- Job: closes one end of an air cylinder around the shaft that runs through it, and keeps dust out.
- Datum: inner face of the retaining ring that holds the cap in. From there the seat, 38.1 mm across, runs 5.3 mm inward to a bushing's flange.
- The ring's lugs close to about 29 mm across while pliers fit it.
- Shaft: 19.05 mm, sliding at 200 mm/s. The bushing guides it; the cap must not touch it.
- Seals: O-ring AS568-028 (1.78 mm cord) to the seat; a lip seal for a 25.4 mm groove, 4 mm high, with a wiper 1.6 mm long on its back.
- Air arrives through a 3 mm hole in the bushing, 12.7 mm off the axis.
- Pressure up to 0.69 MPa, about 590 N outward.
- Outward room: 10 mm from the datum, to a fixed plate.
- 2,400 a year.

At 2,400 a year this is bar work: 6061-T6, turned and black anodised. Nose, shaft bore and both seal grooves come from one chucking, so the lip seal runs true to the seat.

The 38 mm spigot is 5.2 mm long and fills the seat to within 0.13 mm of the bushing. Its shoulder passes the pressure load to the retaining ring. The O-ring's groove has a 35.3 mm floor, for about 21 percent squeeze.

The lip seal needs more length than the spigot has, so a nose reaches 7.5 mm out through the ring. It is 28 mm across, so that the lugs pass over it, and 1.3 mm of wall remains around the seal.

The shaft bore is 19.5 mm, clear of the shaft all round. A pocket, 30 mm across and 1 mm deep, covers the bushing's hole, so air reaches the lips wherever that hole stands.

CAD program (OpenSCAD, mm):

```openscad
// End cap. z = 0 is the face of its nose, and z points into the cylinder; the brief's datum, the retaining ring's inner face, is at z = 7.5.

$fn = 96;

IN = 25.4;
EDGE = 0.4;  // edge break
LEAD_IN = 0.5;  // 45 degree chamfer at the nose's outer rim
ORING_GROOVE_W = 2.4;
CUP_GROOVE_D = 1 * IN;
CUP_GROOVE_W = 4.3;
CAP_D = 38;
CAP_L = 12.7;
CAP_NOSE_D = 28;  // the lugs of the cap ring pass over the nose while the pliers close it
CAP_NOSE_L = 7.5;
CAP_BORE = 19.5;
CAP_THROAT_D = 7 / 8 * IN;  // round the wiper lip
CAP_THROAT_L = 1.3;
CAP_POCKET_D = 30;  // over the bushing's vent
CAP_POCKET_DEPTH = 1;
CAP_ORING_D = 35.3;
CAP_ORING_AT = 10.3;

// A body of revolution about z from [diameter, z] corners.
module turned(outline) {
    rotate_extrude()
        polygon([for (p = outline) [p[0] / 2, p[1]]]);
}

// Corners of a square groove in a face of diameter d.
function groove(d, floor_d, z0, z1) =
    [[d, z0], [floor_d, z0], [floor_d, z1], [d, z1]];

oring = ORING_GROOVE_W / 2;
pocket_floor = CAP_L - CAP_POCKET_DEPTH;
seal_end = CAP_THROAT_L + CUP_GROOVE_W;

turned([
    [CAP_THROAT_D + 2 * EDGE, 0],
    [CAP_NOSE_D - 2 * LEAD_IN, 0],
    [CAP_NOSE_D, LEAD_IN],
    [CAP_NOSE_D, CAP_NOSE_L],
    [CAP_D, CAP_NOSE_L],
    each groove(CAP_D, CAP_ORING_D, CAP_ORING_AT - oring, CAP_ORING_AT + oring),
    [CAP_D, CAP_L - EDGE],
    [CAP_D - 2 * EDGE, CAP_L],
    [CAP_POCKET_D + 2 * EDGE, CAP_L],
    [CAP_POCKET_D, CAP_L - EDGE],
    [CAP_POCKET_D, pocket_floor],
    [CAP_BORE + 2 * EDGE, pocket_floor],
    [CAP_BORE, pocket_floor - EDGE],
    [CAP_BORE, seal_end],
    [CUP_GROOVE_D, seal_end],
    [CUP_GROOVE_D, CAP_THROAT_L],
    [CAP_THROAT_D, CAP_THROAT_L],
    [CAP_THROAT_D, EDGE]
]);
```
